Please design the hollow motor shaft for a robot's shoulder joint. Measure along the axis from the front face of the front bearing, rearward positive.

- Front bearing 30 × 42 × 7 at 0. It must pass 207 N of thrust both ways. The next part ahead stands 2.9 mm in front of it.
- Gear cam, bore 31, from 7 to 22, driven by a 2 × 2 × 8 key centred at 14.5.
- Lip seal for 35 mm, from 42 to 49, pushed on from the front.
- Magnet ring, bore 72, from 57 to 86, slid on from the rear and bonded.
- Rear bearing 30 × 42 × 7, from 91.2 to 98.2.
- Brake plates from 101, bore 28.2 with flats 26.15 apart. A 28 mm circlip holds their stack from 107.8.
- Encoder hub for 28 mm, seated on the shaft's end at 110.8.

A fixed 20 mm tube runs through the middle. Torque peaks at 4.7 N m and speed is 2,020 rpm, with grease ahead of the seal and none behind it. We need 10,000 a year.

Every seat is round about one axis, so this is a turned part, drilled from heat-treated 42CrMo4 bar with the seats ground afterwards. It is 113.2 mm long. The 22 mm bore leaves 1 mm all round the fixed tube.

Diameters fall away from the magnet seat toward both ends, so each part slides on from its own side. The front bearing sits between the 31 mm cam seat's shoulder and a snap-ring groove 0.4 mm deep, which takes the thrust both ways. The key passes 4.7 N m / 15.5 mm = 303 N, about 42 MPa on the flank of a keyway 1.2 mm deep.

The 35 mm seal track is induction-hardened against wear by the lip, and a 20° lead-in 4.1 mm long leads the seal on. It starts at 32 mm, as a 35 mm lip needs; a lead-in only 2.2 mm long would start at 33.4 mm, 1.4 mm too much, and its front edge could cut the lip. The cam still has a shoulder 0.5 mm high. A collar 2 mm thick stops the magnet ring at 57. At the rear, two flats 26 mm apart drive the brake plates, next to the circlip groove.

CAD program (build123d, mm):

```python
"""Large motor shaft. z runs rearward, and the front face of the front bearing lies at z = -79."""

from types import SimpleNamespace
from build123d import *

def module(**sizes):
    """The sizes of one joint module. Its z runs from the output to the cap, its x to the side port."""
    s = SimpleNamespace(**sizes)
    s.neck_r = s.lip_r - s.lip_high
    s.port_bore_r = s.neck_r - s.wall
    s.throat_r = s.neck_r - s.neck_wall
    s.clamp_r = s.r - BAND_SUNK - BAND_THICK
    s.sleeve_r = s.stator_r + s.wall
    s.rib_r = s.stator_r + 5
    s.plate_r = s.r - s.wall - 0.8
    s.gasket_r = s.r - GASKET_INSET
    s.star_seat_r = s.circlip[0] / 2
    s.gear_bore_r = s.gear_r + 0.04
    s.rated = round(s.torque * RATIO * EFFICIENCY)
    s.cam_seat_r = s.bearing[0] / 2 + 0.5
    # levels along z, from the output upward
    s.mouth = -s.out + s.band / 2 + SLIDE_THICK
    s.gear_face = -s.out + s.flange
    s.ring_face = s.mouth + SLIDE_LIP + 0.3
    s.gear_heads = s.ring_face + s.screw + 0.3
    s.flange_heads = -s.out + s.screw + 0.5
    s.front_bearing = s.gear_face + PILOT
    s.nose = s.front_bearing - SNAP_THICK - SNAP_EDGE
    s.cam = s.gear_face + GEAR_PLATE + 1
    s.race = s.cam + 2
    s.key = s.cam + (s.face - 1) / 2
    s.gear_seat = s.gear_face + s.gear_long
    s.ring_back = s.gear_seat - SPLINE_FLANGE
    s.floor = s.gear_seat + s.partition
    s.ledge = s.floor + SCREW_LEDGE
    s.stack_low = s.floor + 1.5 + s.winding
    s.stack_high = s.stack_low + s.stack
    s.shelf = s.stack_high + s.winding + 3
    s.deck = s.shelf + PLATE_THICK
    s.rear_bearing = s.deck - PLATE_SHOULDER - WAVE_ROOM - s.bearing[2]
    s.clutch = s.deck + CLUTCH_CLEAR
    s.star = s.clutch + CLUTCH_PLATE + LINING
    s.clutch_top = s.star + STAR_THICK + LINING + CLUTCH_PLATE
    s.disc_top = s.clutch_top + s.disc[3] - DISC_SQUEEZE * (s.disc[3] - s.disc[2])
    s.clip = s.disc_top + CLUTCH_SHIM
    s.board = s.deck + SPACER
    s.shaft_end = s.board - READ_HEAD - READER_GAP - CODE_RING_WEB
    s.solenoid_r = s.brake_r + ROD_OFFSET
    return s


BAND_THICK = 1.2
BAND_SUNK = 0.2
SLIDE_THICK = 0.8
SLIDE_LIP = 2
SCREW_LEDGE = 5  # thickens the partition under the gear's screws, so that they hold by 2.5 diameters or more
RATIO = 101
EFFICIENCY = 0.7
GEAR_PLATE = 9
SPLINE_FLANGE = 3
PILOT = 2
KEY, KEY_LONG, KEY_SUNK = 2, 8, 1.2  # DIN 6885 A
PLATE_THICK = 6
PLATE_SHOULDER = 1.5
WAVE_ROOM = 0.8
SNAP_THICK = 1.2
SNAP_SUNK = 0.4
SNAP_EDGE = 1.2
SEAL_LEAD_IN = (1.5, 4.1)  # 20 degrees, from 32 mm across, so that its edge clears the 35 mm lip
CODE_RING_WEB = 1
READ_HEAD = 2
READER_GAP = 0.7
STAR_THICK = 2
CLUTCH_CLEAR = 0.5
CLUTCH_PLATE = 1.2
LINING_SHEET = 0.5
LINING_BOND = 0.06
LINING = LINING_SHEET + LINING_BOND  # with its glue line and the plate's zinc
DISC_SQUEEZE, CLUTCH_SHIM = 0.7, 0.3  # each stack is gauged and gets 0 to 0.6 of shim, which sets the disc within 0.05 on the flat top of its curve
ROD_OFFSET = 1.5
SPACER = 14
GASKET_INSET = 2.5
LARGE = module(
    name="Large", r=75, out=90, port=86, band=14,
    seam=(21, 53, 80), crown=85, tilt=7, dome=900, cap_edge=11, cap_lip=5, recess=10,  # seam: at the back, the sides and the port
    post_r=66, posts={30: 60, 90: 50, 150: 40, 210: 40, 270: 50, 330: 60},  # cap screws: angle and length of each post
    wall=4, lip_r=60, lip_high=4, lip_tip=2.6, tooth=2, clamp_screw=(6, 20), clamp_screw_r=67, clamp_seat=7,
    end_wall=14, neck_wall=12, root=1,  # the wall behind a cast port's shoulder, its neck, and the radius in its clamp groove
    gear=32, gear_peak=433, gear_r=71, gear_long=44, bolt_r=65, race_r=56, roller=6, pitch_r=40.5, face=14,
    screw=5, gear_screw=50, flange=9, flange_bolt_r=44, flange_screw=10, partition=8,
    stator_r=57.5, gap_r=43, rotor_r=36, stack=25, stator_tooth=7.2, yoke=3.6, winding=7.5, torque=4.3, rpm=2100, amps=18,
    bearing=(30, 42, 7), seal=(35, 47, 7), shaft_bore=22, guard=20, plate_screw=4, ribs=(60, 180, 300),
    circlip=(28, 1.5, 26.6), flats=26, clutch_r=23, shim=40, arms=6, disc=(44, 28.3, 0.7, 1.7),  # 290 N: the brake slips at 4.2 N m, 425 at the joint
    brake_r=30.5, code_r=29, board_r=60, spacer_r=50, ties=dict(shaft=90, port=330), peak=330, speed=120,
    grams=dict(outer=1330, output=1290, rollers=55, spline=210, cam=330, stack=460, windings=290, rotor=320, bearing=26))


def outline(points):
    """A closed sketch. A third number rounds that corner, or chamfers it if it is negative."""
    with BuildSketch() as sketch:
        with BuildLine():
            Polyline(*[p[:2] for p in points], close=True)
        make_face()
        for x, y, size in (p for p in points if len(p) == 3):
            corner = sketch.vertices().sort_by_distance((x, y, 0))[0]
            fillet(corner, size) if size > 0 else chamfer(corner, -size)
    return sketch.sketch


def section(points):
    """A half section (radius, z), ready to be revolved about z."""
    return Plane.XZ * outline(points)


def motor_shaft_section(s):
    bore, journal, cam, land, rotor = s.shaft_bore / 2, s.bearing[0] / 2 + 0.005, s.cam_seat_r - 0.015, s.seal[0] / 2, s.rotor_r - 0.02
    collar, shoulder, groove = s.stack_low - 2, s.bearing[0] / 2 + 1.6, s.circlip[2] / 2
    snap, low, high = s.bearing[0] / 2 - SNAP_SUNK, s.nose + SNAP_EDGE, s.front_bearing + 0.1
    return [(bore, s.nose), (journal, s.nose, -0.3), (journal, low), (snap, low), (snap, high), (journal, high), (journal, s.cam - 1), (cam, s.cam - 1), (cam, s.cam + s.face),
            (land - SEAL_LEAD_IN[0], s.cam + s.face), (land, s.cam + s.face + SEAL_LEAD_IN[1]),
            (land, collar - 2), (rotor + 1.5, collar - 2, -0.3), (rotor + 1.5, collar), (rotor, collar), (rotor, s.stack_high + 2, -0.5),
            (shoulder, s.stack_high + 2), (shoulder, s.rear_bearing), (journal, s.rear_bearing), (journal, s.clutch), (s.star_seat_r, s.clutch),
            (s.star_seat_r, s.clip - 0.1), (groove, s.clip - 0.1), (groove, s.clip + s.circlip[1]), (s.star_seat_r, s.clip + s.circlip[1]),
            (s.star_seat_r, s.shaft_end, -0.4), (bore, s.shaft_end)]


def key_place(s):
    """The floor of the shaft's keyway."""
    return Plane((s.cam_seat_r - KEY_SUNK, 0, s.key), (0, 0, 1), (1, 0, 0))


s = LARGE

with BuildPart() as part:
    revolve(section(motor_shaft_section(s)), Axis.Z)
    with BuildSketch(key_place(s)):
        SlotOverall(KEY_LONG, KEY)
    extrude(amount=KEY, mode=Mode.SUBTRACT)
    with Locations((0, 0, s.clutch)), PolarLocations(s.flats / 2, 2):  # the flats that drive the clutch plates
        Box(5, s.flats, SPACER, align=(Align.MIN, Align.CENTER, Align.MIN), mode=Mode.SUBTRACT)

result = part.part
```
